The deck is the tread of a greeting robot's indoor base, where a visitor's foot may press with 200 N. From a datum on top of the chassis' rear plate, centred over the drive axle, that plate reaches 196 mm back, 96 mm ahead and 145 mm aside, and continues 33 mm lower to 246 mm ahead; it is cut away 70 mm to each side of the middle from its rear edge to 160 mm back, and 80 mm to each side between 134 and 90 mm back. The tread lies 12 mm up, and the rim meets a band 14 mm down on an outline 488 × 408 mm that starts 211 mm back. Two 25 mm tubes rise 20 mm back and 93 mm aside, each inside a hollow foot held by 4.2 mm screws 52 mm back and 14 mm ahead; a 32 mm post leaning 7 degrees forward crosses 210 mm ahead, in a 35 mm steel socket that rises 65 mm, wheel arches of 128 mm radius begin 146 mm aside, a 196 × 54 mm keypad is centred 82 mm ahead and a 19 mm switch sits 178 mm back. Under each rear corner a drop sensor hangs by a 2.9 mm screw, 186 mm back, 152 mm aside and 4 mm below the datum. We need 2,000 a year.

A foot's 200 N would bend a bare skin this large, so the load has to reach the steel. I mould the deck in ABS with a 3 mm wall and ribs 1.8 mm thick at the root, thin enough not to sink the tread. Over the rear plate the ribs stand directly on the steel, 9 mm below the skin; the inner two on each side bridge its forward opening and overhang the one at its rear edge, where the deck's 26 mm high rear wall passes their load to the outer ribs.

Ahead of it the plate lies lower. There the ribs are about 29 mm deep, and four tubes on each side, 9.6 mm across, stand on the plate's edge. At the rear corners, cross ribs carry the skin out beyond the plate. Eight bosses take screws from below, so none shows. Two smaller ones at the rear corners hold the drop sensors.

A raised spine carries the keypad and runs into a cone round the post, whose hole is 1.2 mm wider than the post. The openings for the tubes are 38 mm wide, since the deck is lowered over them. A bead guards the switch: it stands 4 mm above the tread and the button 2.5 mm, so a flat sole rests on the bead, 1.5 mm clear of the button. A bead of 1.8 mm would end 0.7 mm below the button, and the sole could switch the robot off. It is no more than 3.6 mm wide: its inside is 24.4 mm across, and the switch's rim 23 mm. Side slides form the five vents on each flank of the spine; everything else draws vertically.

The part in build123d (millimetres):

```python
"""Deck. X is forward, Y left, Z up; the origin is on the floor under the drive axle, 100 below the top of the chassis' rear plate."""

import math
from functools import cache
from build123d import *

SIDES = (1, -1)  # left, right
UP = (0, 0, 1)
DOWN = (0, 0, -1)
AHEAD = (1, 0, 0)
WALL = 3
SEAM, DRAFT = 0.3, 1.5
RIB = 1.8
RIB_DRAFT = 0.55
PILOT = {2.9: 2.3, 4.2: 3.4, 4.8: 4}  # for thread-forming screws
CLEAR = {2.9: 3.4, 3: 3.4, 4: 4.5, 4.2: 4.8, 4.8: 5.5, 5: 5.5, 6: 6.6, 8: 9}


def pairs(*places):
    """Each place (x, y) on the left and on the right."""
    return [(x, s * y) for x, y in places for s in SIDES]


BASE_REAR, BASE_FRONT, BASE_HALF, BASE_CROWN, BASE_CORNER = -211, 277, 204, 700, 70
DECK_RIM_Z = 86
DECK_Z = 112
DECK_EDGE = 16
DECK_BLEND = 5
FENDER_R = 128
FENDER_EDGE = 22
FENDER_IN = 146
NOTCH_HALF = FENDER_R + 1.2
SPINE_REAR, SPINE_HALF, SPINE_Z = -75, 33, 166
VENT_X, VENT_PITCH, VENTS, VENT_Z = 32, 9, 5, 141
KEYPAD_X = 82
SWITCH_AT = (-178, 0, DECK_Z)
SWITCH_RING = (14, 3.6, 4)  # the bead's middle radius, width and height; the switch's button stands 2.5 high
DROP_ANGLE = 22
DROP_SCREW_R = 49
DROP_Z = 96
POST_D = 32
POST_LEAN = 7
POST_AT = (221, 0, 189)
FOOT_SCREWS = (-52, 14)  # x of each hollow foot's two screws
PLATE = 3
WING_Z = 64
HAT_Z = 97
HAT_HALF = 96
CHASSIS_FRONT = 246
CHASSIS_HALF = 145
WING_TOP, HAT_TOP = WING_Z + PLATE, HAT_Z + PLATE
DECK_SCREWS = [(x, y, HAT_TOP if x < HAT_HALF else WING_TOP) for x, y in pairs((232, 82), (165, 105), (26, 53), (-182, 96))]
PROP_X, PROP_Y, PROP_D = (141, 165, 189, 232), 138, 9.6  # tubes under the deck's front corners, which stand on the edge of the plate's lower part
REAR_CORNER_RIB_X = (-141, -162)  # cross ribs that carry the deck's rear corners beyond the rear plate's edge
FRONT_RIB_Z, RIM_RIB_Z = 80, 89  # the front ribs' edges over the plate's lower part, and over the band
DECK_RIBS = [((BASE_REAR, 18), (-80, 18)), ((BASE_REAR, 50), (-80, 50)), ((BASE_REAR, 84), (-128, 84)), ((BASE_REAR, 116), (-128, 116)), ((84, 58), (166, 58)), ((84, 105), (BASE_FRONT, 105)),
             ((84, PROP_Y), (BASE_FRONT, PROP_Y)), ((PROP_X[0], 171), (BASE_FRONT, 171)), ((125, 42), (125, 106)), ((165, 56), (165, BASE_HALF)), ((232, 72), (232, BASE_HALF)),
             *(((x, 104), (x, BASE_HALF)) for x in (PROP_X[0], PROP_X[2], 210)),
             ((BASE_REAR, PROP_Y), (-128, PROP_Y)), *(((x, 84), (x, BASE_HALF)) for x in REAR_CORNER_RIB_X)]  # on the left; they stand on the rear plate, and deepen ahead of it
MID_X, LEG_Y = -20, 93
UPRIGHT_D = 25


def tan(degrees):
    return math.tan(math.radians(degrees))


def facing(origin, way):
    return Plane(origin=origin, z_dir=way)


def cone(d, length, at, way=UP, taper=0.6):
    """A pin or boss, d across at its start, that widens by taper along its way."""
    plane = facing(at, way)
    return Solid.make_cone(d / 2, d / 2 + length * tan(taper), length, plane) if taper else Solid.make_cylinder(d / 2, length, plane)


def block(plane, width, height, corner, length, taper):
    """A rounded rectangle on the plane that grows by taper along its length."""
    with BuildPart() as part:
        for depth in (0, length):
            grow = depth * tan(taper)
            with BuildSketch(plane.offset(depth)):
                RectangleRounded(width + 2 * grow, height + 2 * grow, max(corner + grow, 0.5))
        loft(ruled=True)
    return part.part


def rod(d, length, at, way=UP):
    return cone(d, length, at, way, 0)


def boss(at, way, length, screw):
    return cone(2 * screw, length, at, way)


def pilot(at, way, depth, screw):
    """The cored hole of a boss, for a thread-forming screw."""
    return cone(PILOT[screw], min(depth, 11 * PILOT[screw]), at, way, -0.5)


def rib(start, end, way, depth, root=RIB):
    """A rib whose root runs from start to end; it stands out along way, with draft."""
    start, end = Vector(start), Vector(end)
    with BuildPart() as part:
        with BuildSketch(Plane((start + end) / 2, end - start, way)):
            Rectangle((end - start).length, root)
        extrude(amount=depth, taper=RIB_DRAFT)
    return part.part


def hanging_ribs(lines, z, depth):
    """Ribs under a skin at z, on the left and on the right; one that starts on the middle runs right across."""
    runs = [((a, s * b), (c, s * d)) if b else ((c, -d), (c, d)) for (a, b), (c, d) in lines for s in (SIDES if b else SIDES[:1])]
    return [rib((*start, z), (*end, z), DOWN, depth) for start, end in runs]


def faces_on(shape, plane):
    return [f for f in shape.faces().filter_by(GeomType.PLANE) if abs(f.normal_at().dot(plane.z_dir)) > 0.9999 and abs(plane.to_local_coords(f.center()).Z) < 1e-3]


def post_at(z):
    return Vector(POST_AT[0] + (z - POST_AT[2]) * tan(POST_LEAN), 0, z)


def base_corner(end, s, angle, r, z):
    """A point r from the centre of the base's front or rear corner on side s, and the way out there."""
    y = BASE_HALF - BASE_CORNER
    x = BASE_FRONT - BASE_CROWN + math.sqrt((BASE_CROWN - BASE_CORNER) ** 2 - y ** 2) if end > 0 else BASE_REAR + BASE_CORNER
    way = Vector(end, 0, 0).rotate(Axis.Z, end * s * angle)
    return Vector(x, s * y, z) + way * r, way


def looking(at, way):
    """A sensor's place: Z looks out, level, and Y is up."""
    return Plane(at, Vector(UP).cross(Vector(way)), way)


DROP_SENSORS = [looking(*base_corner(-1, s, DROP_ANGLE, DROP_SCREW_R, DROP_Z)) for s in SIDES]


def base_plan(w):
    with BuildSketch() as plan:
        with Locations((BASE_REAR + w, 0)):
            Rectangle(BASE_CROWN, 2 * (BASE_HALF - w), align=(Align.MIN, Align.CENTER))
        with Locations(Location((BASE_FRONT - BASE_CROWN, 0), 180)):
            Circle(BASE_CROWN - w, mode=Mode.INTERSECT)
        fillet(plan.vertices(), BASE_CORNER - w)
    return plan.sketch.face()


def base_slab(w, z, height, edge=0):
    """The base's outline from z on, upward or downward, with draft."""
    with BuildPart() as slab:
        extrude(Pos(0, 0, z) * base_plan(w), abs(height), dir=(0, 0, height))
        draft([f for f in slab.faces() if abs(f.normal_at().Z) < 0.5], facing((0, 0, z), (0, 0, height)), DRAFT)
        if edge:
            fillet(slab.faces().sort_by(Axis.Z)[-(height > 0)].edges(), edge)
    return slab.part


def fender_notches(z, way):
    """The room for the wheel arches; it widens from z on, the way that the cavity leaves."""
    return [block(Plane((0, s * (FENDER_IN - SEAM + 60), z), AHEAD, way), 2 * NOTCH_HALF, 120, FENDER_EDGE, 45, 0.6) for s in SIDES]


def vents(s):
    return [block(Plane((VENT_X + k * VENT_PITCH, s * (SPINE_HALF - 4), VENT_Z), AHEAD, (0, s, 0)), 3.5, 26, 1.5, 14, 1) for k in range(VENTS)]


@cache
def deck_form(w):
    past = bool(w)
    with BuildPart() as form:
        add(base_slab(w, DECK_RIM_Z - past, DECK_Z - DECK_RIM_Z - w + past, DECK_EDGE - w))
        with BuildPart() as spine:
            with BuildSketch(Plane.XY.offset(DECK_Z - 8)):
                with Locations(((SPINE_REAR + POST_AT[0] - 12) / 2, 0)):
                    RectangleRounded(POST_AT[0] - 12 - SPINE_REAR - 2 * w, 2 * (SPINE_HALF + 7 - w), 26 - w)
            extrude(amount=SPINE_Z - DECK_Z + 8 - w, taper=6)
            fillet(spine.faces().sort_by(Axis.Z)[-1].edges(), 5 - w)
        for z, y, back, front in ((DECK_Z - 6, 78, 160, 256), (152, 31, 186, 248)):  # the flared foot of the cone round the post
            with BuildSketch(Plane.XY.offset(z - w / 2)):
                with Locations(((back + front) / 2, 0)):
                    Ellipse((front - back) / 2 - w, y - 1.1 * w, rotation=180)
        loft()
        for z, r in ((140, 29.5), (POST_AT[2] - w, 22)):
            with BuildSketch(Plane(post_at(z))):
                Circle(r - w, align=None)
        loft()
        fillet(faces_on(form.part, Plane.XY.offset(DECK_Z - w))[0].inner_wires()[0].edges(), DECK_BLEND + w)
    return form.part


skin, props = DECK_Z - WALL + 0.5, [(x, s * PROP_Y, WING_TOP) for x in PROP_X for s in SIDES]
with BuildPart() as deck:
    add(deck_form(0))
    add(deck_form(WALL), mode=Mode.SUBTRACT)
    add([boss(at, UP, DECK_Z - 1.5 - at[2], 4.8) for at in DECK_SCREWS])
    with BuildSketch(Plane(SWITCH_AT, AHEAD, (0, -1, 0))) as bead:  # it guards the switch from a flat sole
        with Locations((SWITCH_RING[0], 0)):
            Trapezoid(*SWITCH_RING[1:], 90 - DRAFT, align=(Align.CENTER, Align.MIN))
        fillet(bead.vertices().group_by(Axis.Y)[-1], 1.5)
    revolve(axis=Axis(SWITCH_AT, UP))
    with BuildPart():  # ribs carry a foot's load to the chassis
        add(hanging_ribs(DECK_RIBS, skin, skin - FRONT_RIB_Z))
        with BuildSketch(Plane.XZ):
            Polygon((BASE_REAR, FRONT_RIB_Z), (HAT_HALF + 38, FRONT_RIB_Z), (HAT_HALF, HAT_TOP), (BASE_REAR, HAT_TOP), align=None)
            Polygon((CHASSIS_FRONT - 9, FRONT_RIB_Z), (BASE_FRONT, FRONT_RIB_Z), (BASE_FRONT, RIM_RIB_Z), (CHASSIS_FRONT, RIM_RIB_Z), align=None)
        extrude(amount=BASE_HALF, both=True, mode=Mode.SUBTRACT)
        with BuildSketch(Plane.YZ):
            Polygon((CHASSIS_HALF, FRONT_RIB_Z), (BASE_HALF, FRONT_RIB_Z), (BASE_HALF, RIM_RIB_Z), (CHASSIS_HALF + 40, RIM_RIB_Z), align=None)
            mirror(about=Plane.YZ)
        extrude(amount=BASE_FRONT, dir=AHEAD, mode=Mode.SUBTRACT)
        add(deck_form(WALL / 2), mode=Mode.INTERSECT)
    add([boss(place.origin, UP, skin - DROP_Z, 2.9) for place in DROP_SENSORS] + [cone(PROP_D, skin - WING_TOP, at) for at in props])
    holes = [pilot(at, UP, DECK_Z - 2.5 - at[2], 4.8) for at in DECK_SCREWS] + [pilot(place.origin, UP, DECK_Z - WALL - DROP_Z, 2.9) for place in DROP_SENSORS]
    holes += [cone(PROP_D - 2 * RIB, DECK_Z - WALL - WING_TOP, at, UP, -0.6) for at in props]
    holes += [rod(UPRIGHT_D + 13, 9, (MID_X, s * LEG_Y, DECK_Z - 6)) for s in SIDES]
    holes += [rod(CLEAR[4.2], 9, (x, s * LEG_Y, DECK_Z - 6)) for x in FOOT_SCREWS for s in SIDES]
    holes += [rod(POST_D + 1.2, WALL + 1, post_at(POST_AT[2] - WALL / 2) - Vector(0, 0, WALL / 2)), rod(19.2, 6, SWITCH_AT, DOWN)]
    holes += [block(Plane((KEYPAD_X, 0, SPINE_Z - 5)), 8, 16, 3, 8, 0)]  # for the keypad's tail
    add(holes + vents(1) + vents(-1), mode=Mode.SUBTRACT)
    add(fender_notches(DECK_RIM_Z - 2, UP), mode=Mode.SUBTRACT)

result = deck.part
```
